- Carries the left side of a 180 kg (estimated) breaker on two wheels in a drawout rail. The breaker is later lifted off; the carriage stays in the rail.
- Coordinates: x outward from the breaker's middle, y rearward from the door's face with the breaker connected, z up from the rail's floor.
- Breaker foot: underside at z = 50, 11 mm holes at x = 258, y = 150 and 450, reached from above.
- Wheels: 52 mm in diameter, 11 wide, 1 mm collar, M10 stud 5 mm long.
- Rail: side wall at x = 342.5; a lip beyond x = 320.5 has its underside at z = 53.5. A tray covers the floor up to z = 3 and x = 325.
- Travel is 64 mm forward. At its end the carriage's front meets the tray's grip, whose back is at y = 56, up to z = 22. When connected, the rear wheel meets a stop at y = 619.5.
- Yearly need: 240.

One folded angle joins a flat foot to two wheels beside it. It is laser-cut from 5 mm S235, folded and zinc-plated.

The upper leg lies under the breaker's foot at z = 50. Its M10 threads let the screws be undone from above, where a hand can reach. The other leg hangs down to z = 6, 3 mm above the tray, and takes the wheel studs at z = 26.

Its outer face is at x = 326, so the wheels clear the rail's wall by 4.5 mm. They run 1.5 mm under the lip, but that does not hold the carriage upright once the breaker is gone: a wheel measures 53.2 mm from corner to corner, and passes under the lip at 53.5. The carriage then tips inward by some 21°, until the edge of its upper leg lies on the tray, and only its weight keeps it there. A breaker that still rests on it when the screws are undone drops with it. Before they are undone, a 41 mm block must therefore be laid on the tray under that leg, just inward of each screw, and stay there until the next breaker is screwed down, with hands kept clear.

The stops set the length. The front end is at y = 120, 64 mm behind the grip. The rear wheel is at 593.5, one wheel radius before its stop.

Half the breaker weighs 883 N. With the full 74.5 mm from screws to wheels as lever, that is 66 N m, or 32 MPa averaged over the 500 mm length.

CAD program (CadQuery, mm):

```python
"""Left carriage. Here z = 0 lies 311 mm above the rail's floor. The right one is built and then mirrored, so outward is -x in the result."""

import cadquery as cq

MAIN_FOOT_Z = -261
FOOT_BOLTS = [(258, 150), (258, 450)]
WHEEL_D = 52
MAIN_RAIL_Z = -315
MAIN_STOP_Y = 619.5
CARRIAGE_Y = 120
MAIN_WHEELS = (149, MAIN_STOP_Y - WHEEL_D / 2)


def make_right_carriage():
    """It stays in its rail: the drawn-out breaker is unbolted from it and hoisted off."""
    t = 5
    length = 620 - CARRIAGE_Y
    middle_y = CARRIAGE_Y + length / 2
    angle = (
        cq.Workplane("XZ", origin=(0, CARRIAGE_Y, 0))
        .polyline([
            (220, MAIN_FOOT_Z),
            (326, MAIN_FOOT_Z),
            (326, MAIN_RAIL_Z + 10),
            (326 - t, MAIN_RAIL_Z + 10),
            (326 - t, MAIN_FOOT_Z - t),
            (220, MAIN_FOOT_Z - t),
        ])
        .close()
        .extrude(-length)
        .edges(cq.selectors.NearestToPointSelector((326, middle_y, MAIN_FOOT_Z)))
        .fillet(2 * t)
        .edges(cq.selectors.NearestToPointSelector((326 - t, middle_y, MAIN_FOOT_Z - t)))
        .fillet(t)
        .edges("|Z and <X and <Y")
        .chamfer(12)
    )
    wheel_holes = (
        cq.Workplane("YZ", origin=(326 - t, 0, 0))
        .pushPoints([(y, MAIN_RAIL_Z + 4 + WHEEL_D / 2) for y in MAIN_WHEELS])
        .circle(10 / 2)
        .extrude(t)
    )
    foot_holes = (
        cq.Workplane("XY", origin=(0, 0, MAIN_FOOT_Z - t))
        .pushPoints(FOOT_BOLTS)
        .circle(10 / 2)
        .extrude(t)
    )
    return angle.cut(wheel_holes).cut(foot_holes)


result = make_right_carriage().mirror("YZ")
```
